A robot's outer door slides down over an inner one. At each side, this part joins the outer door to its guide, round the inner door's corner. Datum: the robot's middle; x outward, y ahead (the doors are at −y), z from the guide carriage's middle.

- Door: M3 inserts at x 124, z −72, 0 and 72, in bosses ending at y −228.5. Its inner skin turns the corner with 67 mm radius about x 132.5, y −165.9.
- Inner door: outer corner radius 57 mm about x 132.5, y −163.9.
- Steel spacer on the carriage: outer face x 192, y −97 to −35, z ±16; M3 threads at y −81 and −45, z ±11. Belt clamp screws, 2.9 mm, at y −51.7, z ±8.
- Nothing may pass x 198.
- Load: 100 N towards +y at the door's screws.
- 4,000 robots a year, two each.

The piece has to pass between two doors whose corners lie about 10 to 12 mm apart, and still carry a push. That calls for thin, strong sheet: 2 mm S355, laser-cut, bent twice by 45° and powder coated.

The slanted middle clears the inner door's corner by about 3 mm and, halfway between the bends, the outer door's skin by about 6 mm. At the bends it comes within about 1 mm of that skin, but moves with it. A single square bend would run into the outer door's rounded corner.

A push at the door's screws acts 69 mm beside the blade that runs back to the spacer. The blade is weakest at the first pair of screws, where about 46 mm of its height remains: 100 × 69/(46 × 2²/6) = 225 MPa. S355 stands that; a mild steel of 235 MPa would have almost nothing left.

At the door the sheet is 160 mm high, so that three screws hold the leaf upright. It tapers to the spacer's 32 mm. All holes are 3.4 mm. The piece is symmetrical about z 0, so turned over it serves the other side.

The model, in build123d:

```python
"""Upper carrier."""

import math
from build123d import *

CLEAR = {3: 3.4, 4: 4.5, 5: 5.5, 6: 6.6, 8: 9}  # ISO 273 clearance holes
FRAME_X = 172
RAIL_H = 13
CARRIAGE_HOLES = 20
RAIL_Y = {"lower": -151, "upper": -81}
SHAFT_BEHIND = 37
BELT_PITCH = 2
PULLEY_TEETH = 40
PULLEY_R = PULLEY_TEETH * BELT_PITCH / (2 * math.pi)
CARRIER_T, CARRIER_H, CARRIER_SCREW_X, CARRIER_SCREW_Z, PACKER_T = 2, 160, 124, (-72, 0, 72), 7
BLADE_X = {"lower": FRAME_X + RAIL_H, "upper": FRAME_X + RAIL_H + PACKER_T}
CARRIER_Y = {"lower": -213.5, "upper": -228.5}  # face that the door is screwed to
CARRIER_CORNER = {"lower": 44, "upper": 38.5}
PACKER_HOLES = (36, 22)
CLAMP_HOLES = 16
CLAMP_PEG_X = 5
SWITCH_BEHIND = 40
BLADE_HALF = 16
X, Y, Z = Vector(1, 0, 0), Vector(0, 1, 0), Vector(0, 0, 1)
SIDES = (1, -1)
FAR = 1200
CUT = Mode.SUBTRACT
ON_BASE = (Align.CENTER, Align.CENTER, Align.MIN)


def tan(degrees):
    return math.tan(math.radians(degrees))


def facing(point, way, across=None):
    """The place whose z axis points along way."""
    return Location(Plane(point, x_dir=across, z_dir=way))


def rounds(points, way, d, length, draft=0, mode=Mode.ADD):
    """Bosses, pins or holes that start at the points with diameter d, and widen along way by the draft."""
    with Locations(*[facing(point, way) for point in points]):
        if draft:
            Cone(d / 2, d / 2 + length * tan(draft), length, align=ON_BASE, mode=mode)
        else:
            Cylinder(d / 2, length, align=ON_BASE, mode=mode)


def grid(dx, dy, x=0, y=0):
    """The corners of a rectangle about x, y."""
    return [(x + sx * dx / 2, y + sy * dy / 2) for sy in SIDES for sx in SIDES]


def outline(corners, r=0):
    """A polygon whose corners are rounded by r, or by their own third number."""
    with BuildSketch() as shape:
        points = [corner[:2] for corner in corners]
        clockwise = sum((b[0] - a[0]) * (b[1] + a[1]) for a, b in zip(points, points[1:] + points[:1])) > 0
        Polygon(*(points[::-1] if clockwise else points), align=None)
        for corner in corners:
            if radius := (corner[2] if len(corner) > 2 else r):
                fillet(shape.vertices().sort_by_distance((*corner[:2], 0))[0], radius)
    return shape.sketch


def folded(path, t, r=None):
    """The section of a bent sheet: one face follows the path, and the metal lies to its left."""
    r, points = r or t, [Vector(*point) for point in path]
    ways = [(b - a).normalized() for a, b in zip(points, points[1:])]
    near, far = [], []
    for point, a, b in zip(points, ways[:1] + ways, ways + ways[-1:]):
        other, turn = point + Z.cross(a + b) * (t / (1 + a.dot(b))), a.cross(b).Z
        radii = (0, 0) if abs(turn) < 1e-6 else (r + t, r) if turn > 0 else (r, r + t)
        near.append((point.X, point.Y, radii[0]))
        far.append((other.X, other.Y, radii[1]))
    return outline(near + far[::-1])


def through(plane, sketch, mode=CUT):
    """Runs a sketch right through the open part."""
    extrude(plane * sketch, FAR, dir=plane.z_dir, both=True, mode=mode)


CLAMP_BEHIND = SHAFT_BEHIND - PULLEY_R
PEG_BEHIND = CLAMP_BEHIND + CLAMP_PEG_X
CARRIAGE_SCREWS, CLAMP_SCREWS = grid(CARRIAGE_HOLES, CARRIAGE_HOLES), [(PEG_BEHIND, s * CLAMP_HOLES / 2) for s in SIDES]
BLADE_SCREWS = {"lower": CARRIAGE_SCREWS, "upper": grid(*PACKER_HOLES, PACKER_HOLES[0] / 2)}
BLADE_REACH = SWITCH_BEHIND + 6
door = "upper"

x, y, corner, rail = BLADE_X[door] + CARRIER_T, CARRIER_Y[door], CARRIER_CORNER[door], RAIL_Y[door]
with BuildPart() as arm:
    extrude(folded([(CARRIER_SCREW_X - 10, y), (x - corner, y), (x, y + corner), (x, rail + BLADE_REACH)], CARRIER_T), CARRIER_H / 2, both=True)
    for s in SIDES:
        through(Plane.YZ, outline([(RAIL_Y["lower"] - 4, s * (CARRIER_H / 2 + 1)), (rail + 14, s * BLADE_HALF, 4), (0, s * BLADE_HALF), (0, s * CARRIER_H)]))
    rounds([(x, rail + u, v) for u, v in BLADE_SCREWS[door] + CLAMP_SCREWS], -X, CLEAR[3], CARRIER_T, mode=CUT)
    rounds([(CARRIER_SCREW_X, y, z) for z in CARRIER_SCREW_Z], Y, CLEAR[3], CARRIER_T, mode=CUT)

result = arm.part
```
